Two small motors of a drone's camera gimbal are joined by this arm, at right angles to each other. Both are 23 mm in diameter, with two M2 threads 14 mm apart and a 4 mm way for the loom on the axis. Where the loom leaves the roll motor through the arm, a nylon bush of 3 mm bore, made for a 5 mm hole, keeps it off the sheet's edge. Take the roll motor's output face, on its axis, as datum; its threads are 3.8 mm deep. The tilt axis crosses the roll axis 46 mm ahead. The tilt motor's base stands 13 mm to one side and faces across the roll axis toward the camera, a 47 mm ball centred 21 mm beyond that axis. A counterweight shares the tilt motor's screws from the arm's other face. Camera and tilt motor weigh about 60 g. One goes into each aircraft, 150 a year.

Two faces at a right angle call for a bent strip. Laser-cut 5052-H32 bends at a radius of one thickness, here 2 mm, and needs only one fold. Milling the same angle from solid would waste most of the block. The part is tumbled and anodised.

The strip is 23 mm wide, the same as the motors, and both ends are rounded to follow them. From the outside corner, one leg carries the roll motor's holes at 15 mm, which puts the tilt motor's seat 13 mm from the roll axis. The other leg carries the tilt motor's holes at 46 mm.

Each leg has a 5 mm loom hole between two 2.4 mm screw holes. At 2 mm thick, an M2 × 5 screw gets 3 mm into the roll motor's 3.8 mm of thread.

The model, in FreeCAD:

```python
"""Roll arm."""

import math

import FreeCAD as App
import Part
from FreeCAD import Vector

DAMPER_H = 8
RACK_Z = 311
RACK_T = 2
PAN_Y = -150
BRASS_L = 20
GIMBAL_T = 2
GM_D, GM_H, GM_HOLES = 23, 14, 14  # gimbal motors
ROLL_Z = 236
BALL_Y = -190
CLEAR = {2: 2.4, 3: 3.4, 4: 4.5}
PAN_Z = RACK_Z - RACK_T - BRASS_L - DAMPER_H - GIMBAL_T


def bent_strip(length, height, thick):
    """The section of a bent sheet with its outside corner at the origin; the inner radius is one thickness."""
    c = 2 * thick  # the centre of both bends, along x and z
    outer = c - 2 * thick * math.sqrt(0.5)
    inner = c - thick * math.sqrt(0.5)
    outline = [
        Part.LineSegment(Vector(0, 0, height), Vector(0, 0, c)),
        Part.Arc(Vector(0, 0, c), Vector(outer, 0, outer), Vector(c, 0, 0)),
        Part.LineSegment(Vector(c, 0, 0), Vector(length, 0, 0)),
        Part.LineSegment(Vector(length, 0, 0), Vector(length, 0, thick)),
        Part.LineSegment(Vector(length, 0, thick), Vector(c, 0, thick)),
        Part.Arc(Vector(c, 0, thick), Vector(inner, 0, inner), Vector(thick, 0, c)),
        Part.LineSegment(Vector(thick, 0, c), Vector(thick, 0, height)),
        Part.LineSegment(Vector(thick, 0, height), Vector(0, 0, height)),
    ]
    return Part.Face(Part.Wire([g.toShape() for g in outline]))


def motor_face_holes(centre, axis):
    """Two screws and the cable's way through a gimbal motor's face."""
    holes = [Part.makeCylinder(2.5, GIMBAL_T, centre, axis)]
    for y in (-GM_HOLES / 2, GM_HOLES / 2):
        holes.append(Part.makeCylinder(CLEAR[2] / 2, GIMBAL_T, centre + Vector(0, y, 0), axis))
    return holes


PAN_ARM = (22, PAN_Z - GM_H - ROLL_Z)  # from the outside corner to each motor's axis
ROLL_ARM = (15, PAN_Y + PAN_ARM[0] - GIMBAL_T - GM_H - BALL_Y)


def gimbal_arm(a, b):
    """An angle with its outside corner on the y axis: motors at a along x and at b along z."""
    r = GM_D / 2
    section = bent_strip(a + r, b + r, GIMBAL_T)
    arm = section.translated(Vector(0, -r, 0)).extrude(Vector(0, 2 * r, 0))
    ends = [e for e in arm.Edges if abs(e.Length - GIMBAL_T) < 1e-3
            and (e.CenterOfMass.x > a + r - 0.01 or e.CenterOfMass.z > b + r - 0.01)]
    arm = arm.makeFillet(r - 0.5, ends)
    for centre, axis in ((Vector(a, 0, 0), Vector(0, 0, 1)), (Vector(0, 0, b), Vector(1, 0, 0))):
        for hole in motor_face_holes(centre, axis):
            arm = arm.cut(hole)
    return arm


result = gimbal_arm(*ROLL_ARM)
Part.show(result)
```
